A robotic mower keeps its electronics in an open-topped plastic tub with a screwed lid. Design the part that keeps hose jets out of that joint.

The tub's flat rim has a groove 5.5 mm wide and 3.5 mm deep. The lid is flat there and comes down until the two faces touch. With x from the drive axle (nose negative) and y from the centreline, the groove's inner edge runs straight between these corners, in mm:
- (-345, ±122), radius 16
- (-322, ±151), radius 22
- (-272, ±151), radius 22
- (-232, ±122), radius 30, curving inward
- (118, ±122), radius 22

Both mouldings may warp by a few tenths of a millimetre. The lid is opened for service, and the same part goes back in. We need 20,000 a year, one per mower.

The seal has to fill a shallow groove, follow slightly warped faces and recover each time the lid is opened. Silicone keeps its spring well under long squeeze.

A round cord 4.5 mm thick stands 1 mm out of the 3.5 mm groove, so the closed lid squeezes it by 1 / 4.5 = 22%. A 4 mm cord would leave only 0.5 mm to take up warp. The cord's section is 15.9 mm² and the groove's about 19 mm², so rubber has room to spread and the faces can still touch.

The cord is pressed as one endless ring, already in the shape of the groove's centreline, 2.75 mm outside its inner edge. There is no joint to leak, and it lies in the corners without being bent or stretched.

The model, in build123d:

```python
"""Lid seal."""

import math
from functools import cache
from build123d import *

TUB_PLAN = [(-345, 122, 16), (-322, 151, 22), (-272, 151, 22), (-232, 122, 30), (118, 122, 22)]
GROOVE_W = 5.5
CORD_D = 4.5


def both(half):
    """A closed outline from its half on the +y side."""
    return [*half, *[(p[0], -p[1], *p[2:]) for p in reversed(half)]]


def outline(corners, z, inset=0.0):
    """A level outline through corners (x, y, radius), moved inward by inset."""
    points = [Vector(x, y, z) for x, y, _ in corners]
    hand = math.copysign(1, sum(p.cross(q).Z for p, q in zip(points, points[1:] + points[:1])))
    arcs = []
    for k, (p, (_, _, r)) in enumerate(zip(points, corners)):
        a, b = (points[k - 1] - p).normalized(), (points[(k + 1) % len(points)] - p).normalized()
        bulge, half, middle = math.copysign(1, hand * b.cross(a).Z), math.radians(a.get_angle(b)) / 2, (a + b).normalized()
        p, r = p + middle * (bulge * inset / math.sin(half)), r and max(r - bulge * inset, 0.3)
        arcs.append((p + a * (r / math.tan(half)), p + middle * (r / math.sin(half) - r), p + b * (r / math.tan(half)), r))
    edges = []
    for (start, middle, end, r), following in zip(arcs, arcs[1:] + arcs[:1]):
        edges += [Edge.make_three_point_arc(start, middle, end)] if r else []
        edges.append(Edge.make_line(end, following[0]))
    return Wire(edges)


@cache
def make_lid_seal():
    path = outline(both(TUB_PLAN), 0, -GROOVE_W / 2)
    with BuildPart() as seal:
        with BuildSketch(Plane(path @ 0, z_dir=path % 0)):
            Circle(CORD_D / 2)
        sweep(path=path)
    return seal.part


result = make_lid_seal()
```
